A flip-up cover keeps stray hands off the main switch of a rack power strip. Design the piece that holds it to the panel. Datum: centre of the switch opening, z = 0 on the panel's face, outwards positive, in mm.

The opening is 13.4×27.4 in 2 mm steel; the panel ends at y ±21.65. The switch passes through your part and clamps it: flange 16×30, 3.5 from the flange's underside to its snap wings, which are 8 wide and stand 0.7 out at top and bottom. Keep 0.3 of that for paint.

The cover is 23 wide and turns about y -17.3, z 5.8 on two 1.5 spring pins, 6 long, pushed in from the sides at x ±11.5. It leaves x 5.4 to 10 free on each side for supports. Shut, it rests at z 1.2. At its top, a ledge centred on x 8.5 reaches y 18.2, from z 1.2 to 2.0.

Hold it shut, yet let it go at well under 10 N. 5,000 a year, indoors.

The switch's grip sets the plate: 3.5 - 2 - 0.3 = 1.2 mm. Its window matches the panel's, with notches so that the snap wings can pass.

I mould it in flame-retardant polycarbonate, because the catch is part of it and must flex thousands of times. The catch is the top bar, 1.8 mm thick and 3.4 mm high. A slit cuts it free except at its left end. A nose at x 8.5 bites 0.8 mm over the cover's ledge. As the cover opens, the ledge swings about the hinge and comes 0.22 mm further up before it passes the nose's tip, so the nose must lift 1.02 mm. With 14.5 mm from root to nose, lifting it takes 3 x 2350 x 1.65 x 1.02 / 14.5³ = 3.9 N, at a strain of 1.5 x 1.8 x 1.02 / 14.5² = 1.3 %. The nose's 30 degree underside turns a pull on the cover into that lift, and its upper ramp lets the cover snap shut.

Two lugs, 4 mm wide, carry the hinge. Their 1.59 mm holes grip the spring pins, so the pins stay put and the cover turns on them.

CAD program (OpenSCAD, mm):

```openscad
// Guard frame.

$fn = 96;

BREAKER_HOLE = [13.4, 27.4];
DRAFT = 0.5;
WING = [8, 0.7];
GUARD_W = 23;
GUARD_PLATE = 1.2;
HINGE_Y = -17.3;
HINGE_Z = 5.8;
KNUCKLE_R = 2.2;
LUG_R = 1.8;
LUG_X = [5.7, 9.7];
PIN_D = 1.6;
PIN_SEAT = PIN_D - 0.01;
CATCH_Y = 18.4;
CATCH_T = 1.8;
CATCH_H = 3.4;
CATCH_ROOT = 6;
CATCH_SLIT = 1.2;
NOSE_X = 8.5;
NOSE_W = 3;
NOSE = 1;
NOSE_Z = [1.7, 3.4, 5.4];

eps = 0.01;

// a block centred on its base, each side leaning in by angle
module drafted_block(size, h, angle) {
    inset = 2 * h * tan(angle);
    linear_extrude(h, scale = [1 - inset / size[0], 1 - inset / size[1]])
        square(size, center = true);
}

// a profile drawn in y and z, extruded along x about the origin
module extrude_x(w) {
    rotate([90, 0, 90])
        linear_extrude(w, center = true)
            children();
}

foot = HINGE_Y - KNUCKLE_R;

module frame() {
    linear_extrude(GUARD_PLATE)
        difference() {
            translate([-GUARD_W / 2, foot])
                square([GUARD_W, CATCH_Y + CATCH_T - foot]);
            square(BREAKER_HOLE, center = true);
            square([WING[0] + 0.4, BREAKER_HOLE[1] + 2 * WING[1]], center = true);
            // the slit under the top bar, round at its root
            translate([-CATCH_ROOT, CATCH_Y - CATCH_SLIT])
                square([GUARD_W, CATCH_SLIT + CATCH_T + eps]);
            translate([-CATCH_ROOT, CATCH_Y - CATCH_SLIT / 2])
                circle(CATCH_SLIT / 2);
        }
}

// the top bar, which springs from its left end
module bar() {
    translate([0, CATCH_Y + CATCH_T / 2, 0])
        drafted_block([GUARD_W, CATCH_T], CATCH_H, DRAFT);
}

// the detent's nose: one ramp holds the lid, the other lets it shut
back = CATCH_Y + CATCH_T - 0.15;

module nose() {
    translate([NOSE_X, 0, 0])
        extrude_x(NOSE_W)
            polygon([
                [CATCH_Y, NOSE_Z[0]],
                [back, NOSE_Z[0]],
                [back - 0.15, NOSE_Z[2]],
                [CATCH_Y + 0.4, NOSE_Z[2]],
                [CATCH_Y - NOSE, NOSE_Z[1]],
            ]);
}

// hinge lugs
module lug_blocks() {
    for (side = [-1, 1])
        translate([side * (LUG_X[0] + LUG_X[1]) / 2, 0, 0])
            drafted_block([LUG_X[1] - LUG_X[0], 2 * LUG_R],
                          HINGE_Z + KNUCKLE_R + eps, 1);
}

module lugs() {
    translate([0, HINGE_Y, 0])
        intersection() {
            extrude_x(GUARD_W)
                difference() {
                    union() {
                        translate([0, HINGE_Z])
                            circle(KNUCKLE_R);
                        translate([-LUG_R, 0])
                            square([2 * LUG_R, HINGE_Z]);
                    }
                    translate([0, HINGE_Z])
                        circle(d = PIN_SEAT);
                }
            lug_blocks();
        }
}

union() {
    frame();
    bar();
    nose();
    lugs();
}
```
